Two shafts with ground ends of 19 mm meet end to end, 1 mm apart, inside a robot's arm, and must turn as one at up to 6,600 rpm with 22 N·m at peak in either direction. Each has a 6 x 6 x 22 key sunk 3.5 mm, its middle 15 mm from the shaft's end. One shaft runs in two bearings of its own. The other is 716 mm long, a tube of 29.5 mm with a 24 mm bore between its 19 mm ends; it is plugged into a motor's rotor at its far end and has no bearing at this one, so the joint must also carry it. The joint must come apart for service and stay within 25 mm of the shaft axis; 2,000 a year.

Only one of the shafts has bearings here, and the sleeve holds the end of the other in line with it. A coupling that gives sideways would let that end swing out at speed, so the sleeve is plain and rigid. It is 60 mm long, which gives each shaft about 30 mm of grip and covers each key whole.

At peak the key carries 22 / 0.0095 = 2.3 kN. On 2.5 mm of height and 16 mm of straight flank that is 58 MPa, which C45 takes without hardening.

The outside is 31 mm. That leaves 2.9 mm of wall at the keyway's corners and stays far inside the room. The sleeve is turned, and one keyway is broached right through, which also lines up both keys.

Two M6 set screws, one for each shaft, stop it creeping along. They stand 90° from the keyway, in the full wall, and end flush with the outside, so nothing sticks out at speed. Chamfers of 1 mm help it over the shaft ends.

CAD program (FreeCAD, mm):

```python
"""Coupling."""

import FreeCAD as App
import Part
from FreeCAD import Vector

LEAD_IN = 0.5
BORE_LEAD_IN = 1

SHAFT_D = 19
KEY_WIDTH, KEY_HEIGHT, KEY_SUNK = 6, 6, 3.5
KEY_ROOF = SHAFT_D / 2 - KEY_SUNK + KEY_HEIGHT + 0.2
COUPLING_D = 31
COUPLING_LENGTH = 60
SET_SCREW_D = 6
SET_SCREW_TAP = 10  # reaches through the wall into the bore


def turned(outside, inside):
    """A solid of revolution between two (radius, z) lines."""
    points = [Vector(r, 0, z) for r, z in outside + inside[::-1]]
    half = Part.Face(Part.makePolygon(points + points[:1]))
    return half.revolve(Vector(0, 0, 0), Vector(0, 0, 1), 360)


def steps(d, length, edge):
    """The (radius, z) line of a turned outside, or of a bore if edge is negative, with its corners chamfered."""
    r = d / 2
    return [(r - edge, 0), (r, abs(edge)), (r, length - abs(edge)), (r - edge, length)]


coupling = turned(
    steps(COUPLING_D, COUPLING_LENGTH, LEAD_IN),
    steps(SHAFT_D, COUPLING_LENGTH, -BORE_LEAD_IN),
)

keyway = Part.makeBox(KEY_ROOF, KEY_WIDTH, COUPLING_LENGTH, Vector(0, -KEY_WIDTH / 2, 0))
coupling = coupling.cut(keyway)

for z in (-15, 15):
    set_screw = Part.makeCylinder(
        SET_SCREW_D / 2,
        SET_SCREW_TAP,
        Vector(0, -COUPLING_D / 2, COUPLING_LENGTH / 2 + z),
        Vector(0, 1, 0),
    )
    coupling = coupling.cut(set_screw)

result = coupling.removeSplitter()
Part.show(result)
```
